- Small platform on top of a quadcopter, for a recording camera of up to 80 g.
- Four rubber dampers carry it, 31 mm apart across and 29 mm lengthwise. Each has a 9.3 mm neck to be gripped in a hole, with a groove for sheet 1.2 mm thick and flanges 14.8 mm across.
- The camera is held by straps about 10 mm wide, running either across or lengthwise; camera widths differ.
- The deck lies 13.4 mm below. The platform heaves 2 mm and rocks 5°.
- Propeller tips pass 46 mm from its centre.
- It should be light and need no fitting work. 3,000 a year.

The dampers' grooves set the sheet at 1.2 mm, and phenolic laminate of that thickness is ample for a 0.8 N camera. It is drilled and routed in one piece, with nothing added.

Four 9 mm holes grip the 9.3 mm necks. The plate ends 7.3 mm beyond each damper's axis, with corners on the same centres. That leaves 2.8 mm of laminate round each hole and makes the plate 45.6 × 43.6 mm, well inside the propeller tips.

For the straps there are two pairs of slots each way, at 10.2 and 17 mm from the centre in one direction and 11.2 and 18.6 mm in the other. They are 13 to 15 mm long, so a 10 mm strap lies flat, and the two distances suit narrow and wide cameras. A 9.6 mm hole in the middle takes out more mass.

The part in FreeCAD (millimetres):

```python
"""Camera plate."""

import FreeCAD as App
import Part
from FreeCAD import Vector

PLATE_T = 1.2
DAMPER_PITCH_X, DAMPER_PITCH_Y = 31, 29
MOUNT_RIM, MOUNT_EYE_D = 7.3, 9.6
MOUNT_CROSS_SLOTS = ((10.2, 14, 2.6), (17, 15, 1.8))  # from the middle, length, width
MOUNT_LONG_SLOTS = ((11.2, 13, 3.4), (18.6, 13, 2))
DAMPER_SEAT_D = 9


def slot(length, width):
    """A slot along x, centred on the origin, as thick as the plate."""
    r = width / 2
    x = length / 2 - r
    outline = Part.Wire([
        Part.LineSegment(Vector(-x, -r, 0), Vector(x, -r, 0)).toShape(),
        Part.Arc(Vector(x, -r, 0), Vector(x + r, 0, 0), Vector(x, r, 0)).toShape(),
        Part.LineSegment(Vector(x, r, 0), Vector(-x, r, 0)).toShape(),
        Part.Arc(Vector(-x, r, 0), Vector(-x - r, 0, 0), Vector(-x, -r, 0)).toShape(),
    ])
    return Part.Face(outline).extrude(Vector(0, 0, PLATE_T))


size_x = DAMPER_PITCH_X + 2 * MOUNT_RIM
size_y = DAMPER_PITCH_Y + 2 * MOUNT_RIM
plate = Part.makeBox(size_x, size_y, PLATE_T, Vector(-size_x / 2, -size_y / 2, 0))
corners = [e for e in plate.Edges if e.BoundBox.ZLength > PLATE_T / 2]
plate = plate.makeFillet(MOUNT_RIM, corners)

cuts = []
for offset, length, width in MOUNT_CROSS_SLOTS:
    for side in (-1, 1):
        cuts.append(slot(length, width).translated(Vector(0, side * offset, 0)))
for offset, length, width in MOUNT_LONG_SLOTS:
    upright = slot(length, width).rotated(Vector(0, 0, 0), Vector(0, 0, 1), 90)
    for side in (-1, 1):
        cuts.append(upright.translated(Vector(side * offset, 0, 0)))

cuts.append(Part.makeCylinder(MOUNT_EYE_D / 2, PLATE_T))
for x in (-DAMPER_PITCH_X / 2, DAMPER_PITCH_X / 2):
    for y in (-DAMPER_PITCH_Y / 2, DAMPER_PITCH_Y / 2):
        cuts.append(Part.makeCylinder(DAMPER_SEAT_D / 2, PLATE_T, Vector(x, y, 0)))

result = plate.cut(cuts)
Part.show(result)
```
